In the table drive of a gear hobbing machine, oil pushes a second worm against the wheel to take up backlash, and this part is the cylinder in which the ring-shaped piston slides, 12 being needed a year. It fits a 135 mm bore in the worm housing, with four M12 threads on a 166 mm circle; measured outward from the housing's face, the piston's 125 mm collar works between 33 and 69 mm, its 100 mm rod runs on both sides of that, and a cover with a 125 mm spigot, held by the same four screws, fills the bore from 69 mm to its seat at 85 mm. Either side of the collar gets oil at 5 bar through an M10 x 1 union, whose taper thread seals in its hole, on the side away from the table, a failed reducing valve could let in 70 bar, and the table's drum leaves 109 mm of room round the axis.

Oil at 5 bar on the ring between 125 and 100 mm gives 4,418 mm² x 0.5 N/mm² = 2.2 kN, the same in both directions. The part is round throughout, so it is turned from C45 hollow bar.

The piston is guided in both diameters, so both bores are cut in one chucking. The 125 mm bore runs on past the collar's room and centres the cover too. Piston and cover carry their own seals, which leaves these bores plain; the only groove here is for the O-ring on the 16 mm spigot, which keeps the housing's oil in.

The body is 190 mm across, inside the 109 mm radius. Beside a screw hole 32.5 - 13.5 = 19 mm of wall remains in all, and at 70 bar it carries 7 x 62.5/19 = 23 N/mm².

The two ports enter at 36 and 66 mm, at the ends of the collar's room. The collar's O-ring passes the one at 66 mm as the piston is pushed in, and a sharp mouth on that 5 mm hole can cut the ring. Its edge in the bore is therefore rounded to 0.5 mm, and polished before the piston goes in.

CAD program (build123d, mm):

```python
"""Preload cylinder. Double acting: 5 bar on either side of the piston's collar set 2.2 kN against the wheel."""

from math import acos, cos, radians, sin, tan
from build123d import *

PLAY = 0.05  # clearance of the spigot in the housing's bore, on the diameter
GLAND = (5, 3.25)
PORT_D = 10
PORT_DEPTH = 12
PASSAGE_D = 5
MOUTH_ROUND = 0.5  # on the port's edge that the collar's O-ring passes
CAP_BORES = (160, 135)
PISTON_D = 125
PISTON_ROD = 100
PRELOAD_D = 190
PRELOAD_ROOM = (33, 69)
PRELOAD_Z = (85, 108)
CUT = Mode.SUBTRACT
UP = (Align.CENTER, Align.CENTER, Align.MIN)
DOWN = (Align.CENTER, Align.CENTER, Align.MAX)
WAYS = {"+z": (0, 0, 0), "-z": (180, 0, 0), "+x": (0, 90, 0), "-x": (0, -90, 0), "+y": (-90, 0, 0), "-y": (90, 0, 0)}
METRIC = {4: (0.7, 4.5, 7, 8, 3), 5: (0.8, 5.5, 8.5, 10, 4), 6: (1, 6.6, 10, 11, 5), 8: (1.25, 9, 13, 15, 6), 10: (1.5, 11, 16, 18, 8),
          12: (1.75, 13.5, 18, 20, 10), 16: (2, 17.5, 24, 26, 14), 20: (2.5, 22, 30, 33, 17), 24: (3, 26, 36, 40, 19)}


def on(way, x=0, y=0, z=0, turn=0):
    """A place whose own z axis points that way, turned about it."""
    return Pos(x, y, z) * Rot(*WAYS[way]) * Rot(0, 0, turn)


def both(half, about=0):
    return (about - half, about + half)


def inset(span, by):
    return (span[0] + by, span[1] - by)


def polar(r, angle):
    return (r * cos(radians(angle)), r * sin(radians(angle)))


def circle(d, count, start=0):
    return [polar(d / 2, start + k * 360 / count) for k in range(count)]


def path(points, radii, closed=True):
    """Straight lines through the points, with an arc at each corner that has a radius."""
    points, stations = [Vector(p) for p in points], []
    for k, (p, r) in enumerate(zip(points, radii)):
        if not r:
            stations.append([p])
            continue
        a, b = (points[k - 1] - p).normalized(), (points[(k + 1) % len(points)] - p).normalized()
        half = acos(a.dot(b)) / 2
        stations.append([p + a * (r / tan(half)), p + (a + b).normalized() * (r / sin(half) - r), p + b * (r / tan(half))])
    edges = []
    for k, here in enumerate(stations):
        if len(here) == 3:
            edges.append(Edge.make_three_point_arc(*here))
        if closed or k < len(stations) - 1:
            edges.append(Edge.make_line(here[-1], stations[(k + 1) % len(stations)][0]))
    return Wire(edges)


def spot(axis, u, v, w):
    """The point at w along an axis; u and v are the other two of x, y, z, in that order."""
    return {"x": (w, u, v), "y": (u, w, v), "z": (u, v, w)}[axis]


def sketch(axis, outline, at=0):
    """A face square to an axis, from corners (u, v) or (u, v, radius)."""
    return Face(path([spot(axis, p[0], p[1], at) for p in outline], [p[2] if len(p) > 2 else 0 for p in outline]))


def turned(profile, mode=Mode.ADD):
    """A profile of (radius, z) revolved about z; the seam lies toward -x, clear of the ports."""
    revolve(Rot(0, 0, 180) * sketch("y", profile), Axis.Z, mode=mode)


class Screws:
    """A pattern of socket screws: thread, length, what they pass before the thread, and the depth of their counterbores."""
    def __init__(self, d, length, grip, places, sunk=0):
        self.d, self.length, self.grip, self.places, self.sunk = d, length, grip, places, sunk

    @property
    def wall(self):
        return self.grip + self.sunk


def pattern(way, face, points, about=(0, 0)):
    """Places for screws whose heads look that way and bear on the plane at face."""
    return [on(way, *spot(way[1], about[0] + u, about[1] + v, face)) for u, v in points]


def within(frames, screws):
    return [frame * p for frame in frames for p in screws.places]


def drill(screws, frame=Location()):
    """Clearance holes in the piece that stands at frame."""
    with Locations(*within([frame.inverse()], screws)):
        Cylinder(METRIC[screws.d][1] / 2, screws.grip, align=DOWN, mode=CUT)
        if screws.sunk:
            Cylinder(METRIC[screws.d][3] / 2, screws.sunk, align=UP, mode=CUT)


class Holes:
    """A pattern of holes, each along -z of its place; with a pitch they are tapped."""
    def __init__(self, d, depth, places, pitch=0):
        self.d, self.depth, self.places, self.pitch = d, depth, places, pitch


def sink(*patterns, frame=Location()):
    for holes in patterns:
        with Locations(*within([frame.inverse()], holes)):
            Cylinder(holes.d / 2, holes.depth, align=DOWN, mode=CUT)


def ports(places, depth):
    """Oil ports M10 x 1, and the passages behind them."""
    return Holes(PORT_D, PORT_DEPTH, places, 1), Holes(PASSAGE_D, depth, places)


def gland(d, z):
    """The corners of an O-ring's groove on a spigot or piston, toward +z."""
    (z0, z1), r, floor = both(GLAND[0] / 2, z), (d - PLAY) / 2, d / 2 - GLAND[1]
    return [(r, z0), (floor, z0), (floor, z1), (r, z1)]


PRELOAD_SCREWS = Screws(12, 130, PRELOAD_Z[1], pattern("+z", PRELOAD_Z[1], circle(166, 4, 45)))
PRELOAD_PORTS = ports([on("+x", PRELOAD_D / 2, 0, z) for z in inset(PRELOAD_ROOM, 3)], (PRELOAD_D - PISTON_D) / 2 + 1)
CYLINDER_GLAND = -8


def preload_cylinder_blank():
    spigot, r, rod, room, top = (CAP_BORES[1] - PLAY) / 2, PRELOAD_D / 2, PISTON_ROD / 2, PISTON_D / 2, PRELOAD_Z[0]
    turned([(rod, -16), (spigot - 1, -16), (spigot, -14), *gland(CAP_BORES[1], CYLINDER_GLAND), (spigot, 0), (r - 1, 0), (r, 1), (r, top - 1), (r - 1, top),
            (room + 1, top), (room, top - 3), (room, PRELOAD_ROOM[0]), (rod + 1, PRELOAD_ROOM[0]), (rod, PRELOAD_ROOM[0] - 3)])


with BuildPart() as p:
    preload_cylinder_blank()
    drill(PRELOAD_SCREWS)
    sink(*PRELOAD_PORTS)
    # The outer port's mouth in the bore; it is polished before the piston goes in
    mouth = Vertex(PISTON_D / 2, 0, PRELOAD_PORTS[1].places[1].position.Z)
    fillet(p.edges().filter_by(GeomType.LINE, reverse=True).sort_by_distance(mouth)[0], MOUTH_ROUND)

result = p.part
```
